- Drives a small pneumatic slide both ways in an 8 mm bore: 10 mm stroke, up to 500 mm/s, up to 8 bar, greased.
- Datum: the shoulder of the piston rod, on which the front face seats. The rod ends in an M3 stud 6 mm long. It must be tightened with spanners.
- Behind that shoulder the bore is clear for 26 mm with the slide in.
- Two pneumatic U-cups, 8 x 4.8 x 2.3, seal one direction each.
- A disc magnet, 6 mm across and 3 mm thick, must travel with the piston to trip a switch outside the housing.
- External stops end the stroke, so the piston never strikes the cylinder's ends.
- Yearly need: 50.

Spanner flats, two seals and magnet have to share one small cylinder, so they follow each other along 14 mm. Two 6 mm flats take the first 2.5 mm, for a spanner. The seal grooves come next, each 2.7 mm wide for a 2.3 mm cup, with a 1 mm land between them; the cups sit back to back. The magnet is glued into a 6.15 mm seat, 3 mm deep, in the rear face.

The M3 thread is 6.8 mm deep, so the stud doesn't bottom. It runs under the first seal groove, whose floor is 4.8 mm across, and leaves 0.9 mm of wall. At 8 bar the thrust is 40 N on 11 mm² there, under 4 MPa.

Aluminium 6061-T6 keeps the moving mass low and doesn't shield the magnet. The piston is turned in two chuckings, its flats are milled, and it is anodised. The body is 7.9 mm across, 0.05 mm clear all round, and has a lead-in at the front.

The model, in OpenSCAD:

```openscad
// Slide piston.

$fn = 96;

eps = 0.01;

DRILL_POINT = 118;
EDGE = 0.3;  // broken edges and lead-ins

CYLINDER_D = 8;
SLIDE_PISTON_D = 7.9;
SLIDE_PISTON_L = 14;
PISTON_FLATS = 6;  // for a 6 mm spanner
PISTON_FLATS_L = 2.5;
CUP_ROOT = 4.8;
CUP_GROOVE_W = 2.7;
CUPS_AT = [4.9, 8.6];
SLIDE_MAGNET_T = 3;
SLIDE_MAGNET_SEAT = 6.15;

// M3 tapped hole: nominal size, ISO metric coarse pitch, depth of thread,
// depth of the tap drill's full diameter
THREAD_D = 3;
THREAD_PITCH = 0.5;
THREAD_DEPTH = 6.8;
THREAD_DRILLED = 8;

// A solid turned about z from [diameter, z] corners.
module round_body(points) {
    rotate_extrude()
        polygon([for (p = points) [p[0] / 2, p[1]]]);
}

// A blind tapped hole below z = 0; it ends in its tap drill.
module tapping(d, pitch, depth, drilled) {
    core = d - pitch;
    point = core / 2 / tan(DRILL_POINT / 2);
    round_body([
        [0, eps], [d, eps], [d, -depth], [core, -depth],
        [core, -drilled], [0, -drilled - point]
    ]);
}

// A flat-bottomed seat below z = 0.
module recess(d, depth) {
    translate([0, 0, -depth])
        cylinder(d = d, h = depth + eps);
}

// A seal groove; here each takes a U-cup.
module gland(outer, root, middle, width) {
    translate([0, 0, middle])
        difference() {
            cylinder(d = outer, h = width, center = true);
            cylinder(d = root, h = width + 2 * eps, center = true);
        }
}

difference() {
    round_body([
        [0, 0],
        [SLIDE_PISTON_D - 2 * EDGE, 0],
        [SLIDE_PISTON_D, EDGE],
        [SLIDE_PISTON_D, SLIDE_PISTON_L],
        [0, SLIDE_PISTON_L]
    ]);

    for (middle = CUPS_AT)
        gland(CYLINDER_D, CUP_ROOT, middle, CUP_GROOVE_W);

    for (a = [0, 180])
        rotate([0, 0, a])
            translate([PISTON_FLATS / 2, -CYLINDER_D / 2, -eps])
                cube([CYLINDER_D, CYLINDER_D, PISTON_FLATS_L + eps]);

    mirror([0, 0, 1])
        tapping(THREAD_D, THREAD_PITCH, THREAD_DEPTH, THREAD_DRILLED);

    translate([0, 0, SLIDE_PISTON_L])
        recess(SLIDE_MAGNET_SEAT, SLIDE_MAGNET_T);
}
```
